Three spreader arms of a folding tripod lamp meet at this slider, which rises and falls on the central column and stops the open stand from spreading. Datum: the column's axis and the level of the arm rivets.

- Rivets: 3 mm, 24 mm from the axis, 120° apart, lying across each arm.
- Each arm is 16 mm high, with a 5 mm slot along its middle. Open, it slopes down outward at 21°.
- A level ramp in the slot, 3 mm below the rivet's centre, runs from 18 mm outside the rivet to the arm's top. The slider must rest on it there.
- Nothing may stand above the arm's top when open.
- The arm's inner corners swing to within 12 mm of the axis.
- A 15.9 mm guide tube is fixed in the centre.
- Load at each ramp: 115 N upward, 22 mm outside the rivet, with the rivet pulling down equally.
- 1,500 a year, indoors.

Everything lies at one level, so the piece is cut from 6 mm brass C260 sheet and then cross-drilled.

Three ears, 4.5 mm wide, run in the 5 mm slots. They pass the rivets by 26 mm, which gives about 8 mm of bearing on the ramp. Their tips are ground to a bevel, flush with the arm's top.

The 115 N load on its 22 mm lever makes 2.53 N m. At the 3.2 mm rivet hole the section modulus is 22.9 mm³, so the stress is 110 MPa. Annealed C260 can yield at that; half-hard sheet yields above 250 MPa. So the sheet must be half-hard, and the tube soft-soldered, since brazing would anneal the ears.

The body is 20 mm across, 2 mm inside the swing of the arms' corners. The 16 mm bore leaves 0.05 mm a side for solder. Only a 2 mm ring remains between the ears, and the load both bends and twists it. Radii of 3 mm widen the roots, and the soldered tube shares the load. That joint needs a proof test.

The part in CadQuery (millimetres):

```python
"""Spider. Each ear reaches past its rivet, over the arm's ramp, and is bevelled flush with the arm's top."""

from math import hypot
import cadquery as cq

SPIDER_PIVOT_R = 24
ARM_SLOPE = 21
ARM_H = 16
ARM_W = 16
SPIDER_D, SPIDER_T, SPIDER_BORE = 20, 6, 16
EAR_W, EAR_OUT, EAR_ROOT_R = 4.5, 26, 3
RIVET_HOLE = 3.2
ON_FLOOR = (True, True, False)


def star(body_d, arm_w, reach, corner_r, thickness):
    """A disc with three arms, seen from above."""
    body = cq.Workplane("XY").circle(body_d / 2).extrude(thickness / 2, both=True)
    arm = cq.Workplane("XY").box(reach, arm_w, thickness).translate((reach / 2, 0, 0))
    for angle in (0, 120, 240):
        body = body.union(arm.rotate((0, 0, 0), (0, 0, 1), angle))
    return (
        body.edges("|Z")
        .filter(lambda e: hypot(e.Center().x, e.Center().y) < reach - corner_r)
        .fillet(corner_r)
    )


spider = (
    star(SPIDER_D, EAR_W, SPIDER_PIVOT_R + EAR_OUT, EAR_ROOT_R, SPIDER_T)
    .faces(">Z")
    .workplane(origin=(0, 0, 0))
    .hole(SPIDER_BORE)
)

rivet_hole = (
    cq.Workplane("XZ")
    .center(SPIDER_PIVOT_R, 0)
    .circle(RIVET_HOLE / 2)
    .extrude(EAR_W, both=True)
)
bevel = (
    cq.Workplane("XY")
    .box(4 * EAR_OUT, ARM_W, ARM_H, centered=ON_FLOOR)
    .translate((0, 0, ARM_H / 2))
    .rotate((0, 0, 0), (0, 1, 0), ARM_SLOPE)
    .translate((SPIDER_PIVOT_R, 0, 0))
)
for angle in (0, 120, 240):
    spider = spider.cut(rivet_hole.rotate((0, 0, 0), (0, 0, 1), angle))
    spider = spider.cut(bevel.rotate((0, 0, 0), (0, 0, 1), angle))

result = spider
```
